Four power resistors limit the current of a robot's wheel motors. This part holds them under an acrylic deck and gets rid of their heat. Positions are x, y in mm from the middle of the group.

- Heat: 21 W in all, for four minutes at a time, in still air at 25 °C. Aim for about 60 °C after one run.
- Resistors: bodies 14 × 27.3 mm, side by side along x. Each has two feet at opposite corners, 27.4 mm across, with M3 holes at (9.9, 9.15) and (−9.9, −9.15) from its middle.
- Deck: M3 holes at (48, −9) and (−48, 9), with 8 mm spacers.
- Room: x −109 to 66, y −57 to 49. A 15 mm post stands at (−96, −48).
- A nut on the deck at (−57, −27) must stay within reach of a socket from below.
- One is needed.

The heat sets the area. A flat aluminium plate of 154 × 80 mm has 0.025 m² on its two faces. At about 12 W/m²K, 21 W would warm it by some 70 K in the long run. Plate and resistors together store about 100 J/K, so four minutes bring roughly half of that, close to 60 °C. It is an estimate, to be tested.

The plate is 2 mm sheet, laser cut and clear anodised. Bare aluminium radiates poorly, and in still air radiation is a good part of the cooling.

The resistors sit at a pitch of 24 mm, less than their 27.4 mm across the feet, because feet at opposite corners nest beside each other. This keeps the group short.

The plate reaches further to the left than to the right, where the room is. Its 12 mm corners clear the post by about 2 mm; a square corner would run into it. A 20 mm hole lets a socket through to the nut. All screw holes are 3.4 mm.

The part in OpenSCAD (millimetres):

```openscad
// Resistor plate. The resistors' heat sink, clear anodised so that it radiates; origin amid the resistors.

$fn = 96;
eps = 0.01;

M3_HOLE = 3.4;
LEFT_BOARD_AT = [-95.5, 100];
LEFT_BOARD_SIDE = -1;
LEFT_BOARD_INNER = 27.5;
LEFT_BOARD_HOLES = [8, 81, 143];
PCB_INSET = 5;
RESISTOR_HOLES = [[9.9, 9.15], [-9.9, -9.15]];
SINK = [154, 80, 2];
SINK_AT = [-16, 135];
SINK_HOLES = [[48, -9], [-48, 9]];
RESISTOR_PITCH = 24;
SINK_MIDDLE = [-16, -4];  // the plate's middle from the resistors' middle, so that it stays within its room
SINK_CORNER = 12;         // its corner radius
SOCKET_WAY = 20;          // the hole for a socket
RESISTOR_XS = [for (k = [0:3]) (k - 1.5) * RESISTOR_PITCH];

nut = LEFT_BOARD_AT
    + [LEFT_BOARD_SIDE * (PCB_INSET - LEFT_BOARD_INNER), LEFT_BOARD_HOLES[0]]
    - SINK_AT;

module rounded_rectangle(size, r) {
    offset(r = r)
        square([size.x - 2 * r, size.y - 2 * r], center = true);
}

module hole(at, d) {
    translate([at.x, at.y, -eps])
        cylinder(d = d, h = SINK.z + 2 * eps);
}

module plate() {
    difference() {
        translate(SINK_MIDDLE)
            linear_extrude(SINK.z)
                rounded_rectangle(SINK, SINK_CORNER);

        for (p = SINK_HOLES)
            hole(p, M3_HOLE);
        for (x = RESISTOR_XS, p = RESISTOR_HOLES)
            hole([x, 0] + p, M3_HOLE);

        // a socket reaches the nut on the deck through it
        hole(nut, SOCKET_WAY);
    }
}

plate();
```
